- One of two parallel walls, 31.5 mm apart, that join a lifting linkage to the upright stem from which the patient hangs.
- Datum: the lower Ø12 pin. A second Ø12 pin stands 105 mm above it.
- Two horizontal stainless lugs, 8 mm thick and wider than the pair of walls, carry the stem. Their front edges are 20 mm behind the pins. Their top faces are 4.8 mm below and 102 mm above the datum.
- The Ø25 stem turns between the lugs, 59 mm behind the pins.
- A 2 mm web joins the two walls at the back.
- Load on the pair: 7.4 kN at the upper pin and 8.4 kN at the lower, plus 379 N m of sideways roll when the patient hangs from one side and turns.
- 200 a year; wiped daily.

A flat plate carries these loads in its own plane, so each wall is laser-cut from 4 mm stainless 304 and tumbled. Both blanks are identical, but a ring on the outer face makes them a right and a left wall. The program draws the right one.

The lugs are wider than the pair, so the walls are cut away for them. An 8.2 mm slot, open to the rear, takes the upper lug, and a step of the same height in the lower edge takes the other. They set the lugs' height before welding. The patient hangs up to 390 mm behind the stem, which pushes the lower lug against the end of its step but pulls the upper one rearward, out of its slot, with 1.33 kN × 390 / 107 = 4.9 kN. Welds alone hold the upper lug, so they run the full 21 mm of the slot, above and below.

The outline runs at R13 round both pins, which leaves 7 mm beside each hole. It ends 41 mm behind the pins, 5.5 mm short of the stem.

The lower hole is the hard spot. Half of 8.4 kN, combined with 379 N m over the 35.5 mm between wall centres, gives about 15 kN. On 12 × 4 mm that would be 310 MPa of bearing pressure, 100 MPa above the yield of 304. So a stainless ring 2.5 mm thick and Ø22 outside is welded round this hole, on the wall's outer face; on 12 × 6.5 mm the same force gives 190 MPa. The rings make the pair 44.5 mm wide here, so the lower pin's designer is asked for a 45 mm shoulder instead of 40 mm. This case still needs a load test. The holes are reamed in line after welding.

CAD program (build123d, mm):

```python
"""Carrier cheek, the right one; the left one is its mirror image."""

import math
from build123d import *

CHEEK = 4
LUG = 8
LINK_RISE = 105
PIN_D = 12
CARRIER_BACK = 41
CARRIER_R = 13
LUG_FRONT = 20
LUG_PITCH = 107
RING_D, RING_T = 22, 2.5  # welded round the lower hole, where the wall alone is too thin for the pin


def sin(degrees):
    return math.sin(math.radians(degrees))


def cos(degrees):
    return math.cos(math.radians(degrees))


def tangents(path):
    """The straight runs of a band laid round discs (x, y, radius; positive where it turns left): start, end and heading of each."""
    runs = []
    for (x0, y0, r0), (x1, y1, r1) in zip(path, path[1:]):
        step = Vector(x1 - x0, y1 - y0)
        heading = math.degrees(math.atan2(step.Y, step.X) - math.asin((r1 - r0) / step.length))
        right = Vector(sin(heading), -cos(heading))
        runs.append((Vector(x0, y0) + right * r0, Vector(x1, y1) + right * r1, heading))
    return runs


def round_corners(corners):
    """The smallest outline round discs (x, y, radius) that are listed anticlockwise."""
    runs = tangents([*corners, corners[0]])
    with BuildSketch() as sketch:
        with BuildLine():
            lines = [Line(a, b) for a, b, _ in runs]
            for before, after in zip(lines, lines[1:] + lines[:1]):
                if (before @ 1 - after @ 0).length > 1e-6:
                    TangentArc(before @ 1, after @ 0, tangent=before % 1)
        make_face()
    return sketch.sketch


def plate(shape, thickness, holes=()):
    """A flat piece with round holes (x, y, diameter)."""
    with BuildPart() as part:
        extrude(shape, thickness, dir=(0, 0, 1))
        for x, y, d in holes:
            with Locations((x, y)):
                Hole(d / 2)
    return part.part


top = LINK_RISE + CARRIER_R
with BuildSketch() as shape:
    add(round_corners([(0, 0, CARRIER_R), (0, LINK_RISE, CARRIER_R), (3 - CARRIER_BACK, top - 3, 3), (-CARRIER_BACK, -CARRIER_R, 0)]))
    with Locations((-LUG_FRONT, -CARRIER_R), (-LUG_FRONT, LUG_PITCH - CARRIER_R - 0.2)):
        Rectangle(CARRIER_BACK, LUG + 0.2, align=(Align.MAX, Align.MIN), mode=Mode.SUBTRACT)

with BuildPart() as cheek:
    add(plate(shape.sketch, CHEEK, [(0, LINK_RISE, PIN_D)]))
    with Locations((0, 0, CHEEK)):  # the outer face
        Cylinder(RING_D / 2, RING_T, align=(Align.CENTER, Align.CENTER, Align.MIN))
    Hole(PIN_D / 2)  # through wall and ring

result = cheek.part
```
